Front housing of a drone's tilting camera head; the head weighs 8 g in all. Datum: where the optical axis crosses the tilt axis; x to the left seen from behind, y forward, z up.

- Cover glass: 12.5 × 0.6 mm, front face at y 9.5. Shade it from stray light.
- Lens: 10.8 mm across, up to y 8.7. The module enters from behind.
- Rear half: joins at y −2.5 on an eight-sided outline, 17.7 wide and 20.2 high. Two tongues, 8 × 1.1 mm at z ±8.3, reach 1 mm in. At each pin it has a notch, 4.4 mm high and 0.75 mm deep.
- Pivot pins on x: 4 mm across, inner ends at x ±6.3, with a 3.2 mm bore for a lead. A slot in each end, 1 × 0.8 mm, lies 10° off the optical axis: nose down at +x, nose up at −x. The pins carry up to 2 mN m.
- Bearings, 7 mm across, start at x ±8.6; fixed housings at ±9.07.
- A wall stands 13.7 mm behind the tilt axis. Clear it from 125° down to 105° up.

0 to 40 °C, outdoors; 500,000 a year.

The pins must stay in line and the mass low, so this is a thin moulding in PC-ABS, which hardly swells in damp air and bonds well to glass and metal. Two slides form the pin bores.

The body tapers from 17.7 mm wide at the seam to 15.2 mm at the front, y 11. Its front edge swings on a radius of √(11² + 7.4²) = 13.3 mm, inside the 13.7 mm limit. At the sides it stays about 0.2 mm off the housings.

The glass drops in from the front onto a ledge 0.8 mm wide. The shell reaches 1.5 mm past it as a flared hood against stray light. An 11 mm opening behind it clears the lens by 0.1 mm all round.

Each pin sits in a 4.04 mm bore, 2.05 mm long, with a 0.94 mm key for its slot. The bore lies close to the seam, so a 6.2 mm boss closes round it and stands 0.6 mm past the seam. That keeps about 1.1 mm of wall all round the pin. Ahead of each boss a solid rib, 8 mm high, runs on to the front, so that the core can draw out backward. The side is about 2.5 mm thick there: it takes some six times as long to cool as 1 mm, and may sink, which only widens the gap to the housing. Round the glass the wall is about 1.8 mm thick, and 2.7 mm at the four corners, where a sink would show. Elsewhere the walls are about 1 mm, down to 0.6 mm at the hood's rim.

The rib's inner corners lie at z ±3.2, just outside the boss's radius of 3.1 mm, so the core comes free. With corners at z ±2.6, the boss's inner edge would stand up to 0.3 mm proud of the rib above and below each pin, and trap it.

The model, in FreeCAD:

```python
"""Camera shell. Here y runs toward the tail, against the brief's y; the right side is that of +x."""

import math
import FreeCAD as App
import Part
from FreeCAD import Vector

WALL = 1
HEAD = [(-11, 7.6, 3.9, 4.6, 7.4, 4), (-10.3, 8.1, 4.2, 4.9, 7.9, 4.2), (2.5, 8.85, 6.2, 6.3, 10.1, 1.6)]  # y, half width, its height, half top, half height, corner
GLASS_D, GLASS_Y, GLASS_T = 12.5, -9.5, 0.6
BEARING_SIZE = (4, 7, 2)
TILT_BEARING_X = 8.6
PIN_BORE = 3.2
TILT_PIN_L = 4.3
BOND_GAP = 0.04
TILT_PIN_X = TILT_BEARING_X + BEARING_SIZE[2]
PIN_SLOT = (1, 0.8)
TILT_RANGE = (-125, 105)
FLAG_ANGLE = -90 - sum(TILT_RANGE) / 2

ORIGIN = Vector(0, 0, 0)
X, Y, Z = Vector(1, 0, 0), Vector(0, 1, 0), Vector(0, 0, 1)


def outline(points):
    """A closed wire in XY through corners (x, y) or (x, y, radius)."""
    spots, runs = [Vector(*p[:2]) for p in points], []
    for k, p in enumerate(points):
        here = spots[k]
        back, on = (spots[k - 1] - here).normalize(), (spots[(k + 1) % len(spots)] - here).normalize()
        half, radius = back.getAngle(on) / 2, p[2] if len(p) > 2 else 0
        reach = radius / math.tan(half)
        runs.append((here + back * reach, here + (back + on).normalize() * (radius / math.sin(half) - radius), here + on * reach) if radius else (here,))
    edges = []
    for run, following in zip(runs, runs[1:] + runs[:1]):
        if len(run) > 1:
            edges.append(Part.Arc(*run).toShape())
        edges.append(Part.makeLine(run[-1], following[0]))
    return Part.Wire(edges)


def grown(points, by):
    """The corners of an outline that lies so much further out."""
    spots, out = [Vector(*p[:2]) for p in points], []
    turn = math.copysign(1, sum(a.cross(b).z for a, b in zip(spots, spots[1:] + spots[:1])))
    for k, p in enumerate(points):
        a, b = (spots[k] - spots[k - 1]).normalize(), (spots[(k + 1) % len(spots)] - spots[k]).normalize()
        moved = spots[k] + Vector(a.y + b.y, -a.x - b.x, 0) * (turn * by / (1 + a.dot(b)))
        radius = p[2] if len(p) > 2 else 0
        out.append((moved.x, moved.y, radius and max(radius + by * turn * math.copysign(1, a.cross(b).z), 0.1)))
    return out


def both_sides(points):
    """A whole outline from its right half."""
    return points + [(-p[0], *p[1:]) for p in reversed(points)]


def ruled(sections):
    """A solid with straight flanks from each section to the next; those that are flat are true planes."""
    faces = []
    for face in Part.makeLoft(sections, True, True).Faces:
        if len(face.Edges) == 4 and not isinstance(face.Surface, Part.Plane) and face.findPlane():
            corners = [v.Point for v in face.OuterWire.OrderedVertexes]
            face = Part.Face(Part.makePolygon(corners + corners[:1]))
        faces.append(face)
    skin = Part.makeCompound(faces)
    skin.sewShape()
    return Part.Solid(skin.Shells[0])


def stack(levels):
    """A solid through outlines (x, z) along y: (corners, y)."""
    return ruled([outline(points).rotated(ORIGIN, X, 90).translated(Vector(0, y, 0)) for points, y in levels])


def prism(points, y0, y1, draft):
    """An outline at y0, drawn to y1 and narrowing by the draft."""
    return stack([(points, y0), (grown(points, -abs(y1 - y0) * math.tan(math.radians(draft))), y1)])


def peg(d, start, end, axis=Z):
    """A round of diameter d from start to end along an axis."""
    return Part.makeCylinder(d / 2, end - start, axis * start, axis)


def paired(shapes):
    """The shapes of the right side with their mirror images."""
    return [*shapes, *(shape.mirror(ORIGIN, X) for shape in shapes)]


def octagon(row, inset=0):
    _, width, flank, top, height, corner = row
    return grown(both_sides([(top, -height, corner), (width, -flank, corner), (width, flank, corner), (top, height, corner)]), -inset)


def head_body(rows, inset=0):
    return stack([(octagon(row, inset), row[0]) for row in rows])


PIN_EAR = (3.1, 6)  # the radius and the inner face of a pin's boss


def pin_bores():
    """On each side: the room of the bearing, the pin's bore with the key for its slot, and the lead's way."""
    floor, (width, depth) = TILT_PIN_X - TILT_PIN_L, PIN_SLOT
    key = Part.makeBox(6, width - 0.06, depth + 0.95, Vector(-3, 0.03 - width / 2, floor - 1))
    bore = peg(BEARING_SIZE[0] + BOND_GAP, floor, 10).cut(key)
    bore = bore.fuse([peg(PIN_BORE, 5, 10), peg(BEARING_SIZE[1] + 0.6, TILT_BEARING_X - 0.25, 10)]).removeSplitter()
    # the bore is the same after half a turn, which puts its seam at the open tail
    bore = bore.rotated(ORIGIN, Z, FLAG_ANGLE + 180)
    return [bore.rotated(ORIGIN, Y, 90 * side) for side in (1, -1)]


front, back = HEAD[0][0], HEAD[-1][0]
shell = head_body(HEAD)
room = head_body([(-8, *HEAD[1][1:]), (back + 0.01, *HEAD[-1][1:])], WALL)
ribs = paired([prism([(5.95, -3.2), (7.4, -4), (9, -4), (9, 4), (7.4, 4), (5.95, 3.2)], back + 1, -9, -0.6)])
shell = shell.cut(room.cut(ribs))  # the ribs cover the pins' bosses, so that the core draws
shell = shell.fuse(paired([peg(2 * PIN_EAR[0], PIN_EAR[1], TILT_BEARING_X - 0.25, X)])).removeSplitter()  # it closes round each pin behind the seam
hood = octagon((0, 7, 3.4, 4, 6.8, 4.4))
shell = shell.cut(stack([(hood, front - 0.01), (octagon((0, 6.35, 2.65, 2.65, 6.35, 6.2)), GLASS_Y)]))
shell = shell.cut([peg(GLASS_D + 0.1, GLASS_Y - 0.1, GLASS_Y + GLASS_T, Y), peg(11, GLASS_Y, -7, Y)])
shell = shell.cut(pin_bores())

result = shell.removeSplitter()
Part.show(result)
```
